- Closes the upper end of a vacuum interrupter and anchors the bellows through which the moving stem leaves.
- Datum: the copper ring on the ceramic tube, z = 0, positive outward. The ring is flat from Ø77.4 to Ø86.5; a 0.8 mm bead inside the flat locates this part.
- Bellows: inside, Ø42 upper cuff, ending at z = 2.9 mm. It must be centred and sealed. It pushes outward with up to 70 N.
- Guide: its foot stands outside at z = 3.5 mm; its Ø26.5 sleeve passes through.
- Guide retainer: a sheet cup with a Ø55 rim, also standing at z = 3.5 mm, to be centred.
- End shield: Ø72.6 brim, brazed against an inside face at z = 5.3 mm.
- Air outside, vacuum inside; brazing near 780 °C.
- Needed: 20,000 a year.

The neighbours ask for two levels, so the cap is a drawn cup with a dish pressed 3 mm into its floor. The outer annulus, 6.5 mm high outside, gives the end shield its seat at 5.3 mm. The dish puts the guide and its retainer at 3.5 mm. The dish's slope starts at about Ø55 and so centres the retainer.

The sheet is 1.21 mm 304L, nickel-plated for brazing. Its thickness leaves room for a socket in the inner face, Ø42.1 and 0.6 mm deep, which centres the bellows' cuff and still leaves 0.6 mm of metal above it.

Rim, socket and the Ø26.7 guide hole are turned in one chucking after drawing. The bellows and the sleeve inside it therefore share one axis, which a drawn and pierced part alone wouldn't ensure. The Ø77.6 inside of the wall fits around the ring's bead.

The part in build123d (millimetres):

```python
"""Moving cap, drawn upside down: z = 0 is the annulus's outer face and +z points into the tube.

A height z here is 6.5 - z from the brief's datum, the copper ring.
"""

from build123d import *

DRAW_RADIUS = 2.5
BRAZE_PLAY = 0.1
CAP_D = 80
MOVING_CAP_H = 6.5
DISH_D, DISH_FLOOR_D, DISH_DEPTH = 68, 56.4, 3  # its slope centres the retainer
CAP_T, SOCKET_DEPTH = 1.21, 0.6  # the socket in the moving cap takes the bellows' upper cuff
GUIDE_PLAY = 0.2
SLEEVE_D = 26.5
BELLOWS_D = 42


def round_sheet(middle, t):
    """A round shell of sheet, from its middle line."""
    with BuildPart() as shell:
        with BuildSketch(Plane.XZ):
            trace(middle.line, t)
        revolve(axis=Axis.Z)
    return shell.part


def dished_cup(d, h, t):
    r, floor = (d - t) / 2, DISH_DEPTH + t / 2
    with BuildLine() as middle:
        FilletPolyline((0, floor), (DISH_FLOOR_D / 2, floor), (DISH_D / 2, t / 2), (r, t / 2), (r, h),
                       radius=DRAW_RADIUS * t)
    return round_sheet(middle, t)


with BuildPart() as cap:
    add(dished_cup(CAP_D, MOVING_CAP_H, CAP_T))
    with Locations((0, 0, DISH_DEPTH + CAP_T)):
        CounterBoreHole((SLEEVE_D + GUIDE_PLAY) / 2, (BELLOWS_D + BRAZE_PLAY) / 2, SOCKET_DEPTH)

result = cap.part
```
